Design the curved back of a sorting grapple's shell. It scoops rubble and soil, holds up to 500 kg when the tool is tipped level, and should let soil fall out while pieces from 40 mm up stay in.

Datum is the shell's pivot axis; figures are outward and up. A 60 mm tube lies at 71.7 and 15.4, and the skin starts on its upper side. It ends on the top edge of a lip plate, which spans 239 to 249 outward at 240 below the pivot. Two side plates stand 280 mm apart. Their outer edge is an arc of radius 110 about the point 139 out and 68 below, and should stand proud of the skin to take the scraping. Plates welded near the tube get slots cut to your thickness.

Concrete and brick scrape it daily. 600 a year.

Scraping rubble decides the material: 450 HB wear steel, 6 mm thick, laser cut flat and then rolled.

The skin leaves the tube as a straight run, falling 11 degrees outward. It turns down through an arc of 105 mm outside radius about the side plates' own centre, which leaves their edges 5 mm proud. Then it runs straight down to the lip. It laps 4 mm past the tube's axis, so there is plate on both sides of the line where they touch.

Twelve slots of 26 x 74 mm, in three rows of four, drop the soil. A 40 mm piece can't pass 26 mm. Bars 34 mm wide remain between the columns and 42 mm between the rows, and 37 mm beside each side plate, so the sheet still ties the two together. The slots are cut before rolling, when the plate is flat. Between the top row and the line where skin and tube touch, the plate stays whole for 55 mm. The twelve slots drop the soil, and even a small slit of 6 x 24 mm that ended 4 mm from that line would break into the weld there.

The part in build123d (millimetres):

```python
"""Jaw skin."""

import math
from build123d import *

PIVOT_Z = 355
JAW_W = 300
RIB_T = 10
SKIN_T, SKIN_R, SKIN_CENTRE, SKIN_SLOPE = 6, 105, (139, -68), 11
SKIN_TOP, SKIN_LAP = 82, 4  # straight from the curve to the tube, and on past it
SKIN_W = JAW_W - 2 * RIB_T
SLOT_W, SLOT_L, SLOT_PITCH, SLOT_ROW_PITCH, SLOT_FIRST = 26, 74, 60, 116, 10
LIP_TOP = 115
ALONG = Vector(math.cos(math.radians(SKIN_SLOPE)), -math.sin(math.radians(SKIN_SLOPE)))
SLOT_COLUMNS = [(k - 1.5) * SLOT_PITCH for k in range(4)]
SLOT_ROWS = [SLOT_FIRST + k * SLOT_ROW_PITCH for k in range(3)]  # along the skin's middle layer, from the top of its curve
SKIN_MID_R = SKIN_R - SKIN_T / 2
SKIN_ARC = math.radians(90 - SKIN_SLOPE) * SKIN_MID_R
SKIN_END = SKIN_ARC + SKIN_CENTRE[1] + PIVOT_Z - LIP_TOP


def on_skin(s, lift=0):
    """The point s along the skin's middle layer and lift above it, and the way the skin runs there."""
    bent = min(max(s, 0), SKIN_ARC)
    way = ALONG.rotate(Axis.Z, -math.degrees(bent / SKIN_MID_R))
    return Vector(SKIN_CENTRE) + Vector(-way.Y, way.X) * (SKIN_MID_R + lift) + way * (s - bent), way


def skin_band(start, end, half):
    """The skin's section from start to end, half to each side of its middle layer."""
    marks = [start, *(s for s in (0, SKIN_ARC) if start < s < end), end]
    edges = [Edge.make_line(on_skin(s, -half)[0], on_skin(s, half)[0]) for s in (start, end)]
    for a, b in zip(marks, marks[1:]):
        for lift in (-half, half):
            p, q, r = (on_skin(s, lift)[0] for s in (a, (a + b) / 2, b))
            edges.append(Edge.make_three_point_arc(p, q, r) if 0 <= a and b <= SKIN_ARC else Edge.make_line(p, r))
    return Face(Wire.combine(edges)[0])


def slot_end(s, y, width):
    """A slot's round end below and above the skin: rolling squeezes it inside the curve and stretches it outside."""
    faces = []
    for lift in (-SKIN_T, SKIN_T):
        point, way = on_skin(s, lift)
        stretch = 1 + lift / SKIN_MID_R * (0 < s < SKIN_ARC)
        plane = Plane(point + Vector(0, 0, y), x_dir=way, z_dir=(-way.Y, way.X, 0))
        faces.append(Face(Wire(Edge.make_ellipse(width / 2 * stretch, width / 2, plane))))
    return faces


with BuildPart() as part:
    extrude(skin_band(-SKIN_TOP - SKIN_LAP, SKIN_END, SKIN_T / 2), SKIN_W / 2, dir=(0, 0, 1), both=True)
    for row in SLOT_ROWS:
        first, last = row - (SLOT_L - SLOT_W) / 2, row + (SLOT_L - SLOT_W) / 2
        for y in SLOT_COLUMNS:
            extrude(Pos(0, 0, y) * skin_band(first, last, SKIN_T), SLOT_W / 2, dir=(0, 0, 1), both=True, mode=Mode.SUBTRACT)
            for s in (first, last):
                loft(slot_end(s, y, SLOT_W), ruled=True, mode=Mode.SUBTRACT)

result = part.part
```
